In a model-aircraft servo, this gear makes the last step before the output wheel, where tooth loads are highest. Zero height is the thrust face under it, the 1.8 hub of the gear below; sizes in mm.

- Axle: fixed hardened pin, diameter 1.0. Upper thrust face at z 5.65, with 0.05 play at each end.
- Driver: acetal pinion, 9 teeth, module 0.3, 25°, addendum 1.32 modules, up to z 1.7. It pushes with 18 N at stall.
- Driven: acetal wheel, 22 teeth, module 0.4, 25°, addendum 0.8 modules, z 1.85 to 5.35. It takes 45 N at stall.
- Both turn about one axis, 6.0 from the pin. Backlash 0.03 in each mesh.
- Free radius about the pin: 5.15 below z 1.85.
- Surfaces jam now and then, so stall loads recur.
- The whole servo is limited to 10 g.
- Quantity: 500,000 a year.

45 N on a module 0.4 tooth decides the material. Glass-filled PA6 is stronger than plain nylon or acetal, far lighter than brass, and unlike the acetal on both sides. Bending at stall is estimated at 90 MPa against a yield of 110 MPa; repeated jams still have to be tested.

Wheel and pinion are injection moulded in one piece. The 6.0 centres give 2 × 6 / 0.3 − 9 = 31 and 2 × 6 / 0.4 − 22 = 8 teeth.

- The wheel is 1.6 wide and ends 0.2 below the output wheel.
- A recess thins its web to 0.9 inside the rim, which keeps the sections more even and saves mass.
- The 1.04 bore runs the full 5.55 length, which steadies the gear against two forces at different heights. It leaves about 0.66 under the pinion's roots.
- A 1.8 hub, 0.1 above the teeth, takes the upper thrust.

The part in FreeCAD (millimetres):

```python
"""Third gear. Its z = 0 is the gear's own underside, 0.05 above the brief's zero height; the Z_ constants count from the servo's bottom."""

import math
import FreeCAD as App
import Part
from FreeCAD import Vector

LEAD_IN = 0.3
STAGES = [(0.2, 9, 48, 0.6), (0.3, 8, 32, 0.8), (0.3, 9, 31, 1.6), (0.4, 8, 22, 3.5)]
TOOTH_FORMS = [(20, 1.4, 0.6, 1.85), (25, 1.3, 0.65, 1.95), (25, 1.32, 0.65, 1.95), (25, 1, 0.8, 1.55)]
TIP_CLEARANCE, TOOTH_CHAMFER = 0.25, 0.75  # modules
BACKLASH = (0.04, 0.04, 0.03, 0.03)  # with the bearings' play it leaves the output under 3 degrees of lost motion
Z_WHEELS = [14.9, 15.8, 16.9, 18.7]  # underside of each stage's wheel
PLAY = 0.04
END_PLAY = 0.05
WEB_T, RIM_W, WEB_SLOPE = 0.9, 0.8, 30
HUB_D, HUB_H, BORE_LEAD_ANGLE = 1.8, 0.1, 25  # the small thrust hub keeps the teeth off the upper thrust face
GATES, GATE_R, DIMPLE_D, DIMPLE_DEPTH = (4, 3, 4, 3), 1.7, 1.1, 0.15
PIN_D = 1
Z_PIN_THRUST = 22.5


def polar(radius, angle):
    return Vector(radius * math.cos(math.radians(angle)), radius * math.sin(math.radians(angle)), 0)


def spline(points):
    curve = Part.BSplineCurve()
    curve.interpolate(points)
    return curve.toShape()


def involute_teeth(module, teeth, pressure_angle, addendum, dedendum, thickness, phase=0):
    """Spur gear outline as a round-nosed rack generates it; the tooth's sizes are in modules, and a tooth points along phase."""
    alpha, pitch_r, half_gap = math.radians(pressure_angle), teeth / 2, (math.pi - thickness) / 2
    sin, cos, flank_normal = math.sin(alpha), math.cos(alpha), math.pi / 2 - alpha
    nose_r = (half_gap * cos - dedendum * sin) / (1 - sin)

    def generated(across, depth, normal):
        """Radius, and angle from the tooth's middle, at which this point of the rack cuts."""
        along = depth * math.tan(normal)
        angle = math.pi / teeth - math.atan2(along, pitch_r - depth) + (along - across) / pitch_r
        return module * math.hypot(along, pitch_r - depth), math.degrees(angle)

    foot = dedendum - nose_r * (1 - sin)
    tip = (pitch_r * sin - math.sqrt((pitch_r + addendum) ** 2 - (pitch_r * cos) ** 2)) * sin
    depths = [foot + (tip - foot) * (k / 5) ** 0.7 for k in range(6)]
    flank = [generated(half_gap - depth * sin / cos, depth, flank_normal) for depth in depths]
    normals = [flank_normal * (k / 4) ** 0.7 for k in range(4)]
    root = [generated(nose_r * math.sin(n), dedendum - nose_r * (1 - math.cos(n)), n) for n in normals] + flank[:1]
    step, edges = 360 / teeth, []
    for k in range(teeth):
        a = phase + k * step
        rising = [polar(r, a - half) for r, half in flank]
        falling = [polar(r, a + half) for r, half in reversed(flank)]
        gap = [polar(r, a + half) for r, half in reversed(root)] + [polar(r, a + step - half) for r, half in root[1:]]
        edges += [spline(rising), Part.Arc(rising[-1], polar(flank[-1][0], a), falling[0]).toShape(),
                  spline(falling), spline(gap)]
    return Part.Face(Part.Wire(edges))


def pinion_tip_r(stage):
    module, teeth, _, _ = STAGES[stage]
    return module * (teeth / 2 + TOOTH_FORMS[stage][1])


def pinion_outline(stage):
    module, teeth, _, _ = STAGES[stage]
    pressure_angle, addendum, wheel_addendum, thickness = TOOTH_FORMS[stage]
    return involute_teeth(module, teeth, pressure_angle, addendum, wheel_addendum + TIP_CLEARANCE, thickness)


def wheel_outline(stage):
    """Turned so that a gap lies along -x; this wheel's odd count puts a tooth along +x, where it enters a gap of the driver."""
    module, _, teeth, _ = STAGES[stage]
    pressure_angle, pinion_addendum, addendum, pinion_thickness = TOOTH_FORMS[stage]
    thickness = math.pi - pinion_thickness - BACKLASH[stage] / module
    return involute_teeth(module, teeth, pressure_angle, addendum, pinion_addendum + TIP_CLEARANCE, thickness, 0 if teeth % 2 else 180 / teeth)


def lead_in(diameter, size=LEAD_IN, angle=45):
    """Cutter that chamfers the mouth of a bore running upward from z = 0."""
    flare = size * math.tan(math.radians(angle))
    wide, narrow = diameter / 2 + flare, diameter / 2 - flare / 2
    return Part.makeCone(wide, narrow, 1.5 * size)


def chamfered_blank(radius, height, size):
    """A round envelope on z = 0 whose upper edge takes size off teeth of that radius."""
    return Part.makeCone(radius - size + height, radius - size, height)


def gate_places(stage):
    return [polar(GATE_R, (180 + 360 * k) / GATES[stage]) for k in range(GATES[stage])]


def gate_dimples(stage):
    return [Part.makeCone(DIMPLE_D / 2, DIMPLE_D / 2 - DIMPLE_DEPTH, DIMPLE_DEPTH, place) for place in gate_places(stage)]


stage = 2
bore = PIN_D + PLAY
top = Z_PIN_THRUST - END_PLAY

module, _, teeth, width = STAGES[stage]
next_module, next_teeth, _, _ = STAGES[stage + 1]
height = top - Z_WHEELS[stage]

pinion = pinion_outline(stage + 1).extrude(Vector(0, 0, height - HUB_H))
pinion = pinion.common(chamfered_blank(pinion_tip_r(stage + 1), height - HUB_H, next_module * TOOTH_CHAMFER))

gear = wheel_outline(stage).extrude(Vector(0, 0, width))
if width > WEB_T:
    rim_r = module * (teeth / 2 - TOOTH_FORMS[stage][1] - TIP_CLEARANCE) - RIM_W
    boss_r = next_module * (next_teeth / 2 + 2)
    depth = width - WEB_T
    slope = depth * math.tan(math.radians(WEB_SLOPE))
    floor = Vector(0, 0, WEB_T)
    recess = Part.makeCone(rim_r - slope, rim_r, depth, floor).cut(Part.makeCone(boss_r + slope, boss_r, depth, floor))
    gear = gear.cut(recess)
gear = gear.fuse(pinion).removeSplitter()
gear = gear.fuse(Part.makeCylinder(HUB_D / 2, height)).removeSplitter()
gear = gear.cut(Part.makeCylinder(bore / 2, height))
gear = gear.cut(lead_in(bore, angle=BORE_LEAD_ANGLE))
for dimple in gate_dimples(stage):
    gear = gear.cut(dimple)

result = gear
Part.show(result)
```
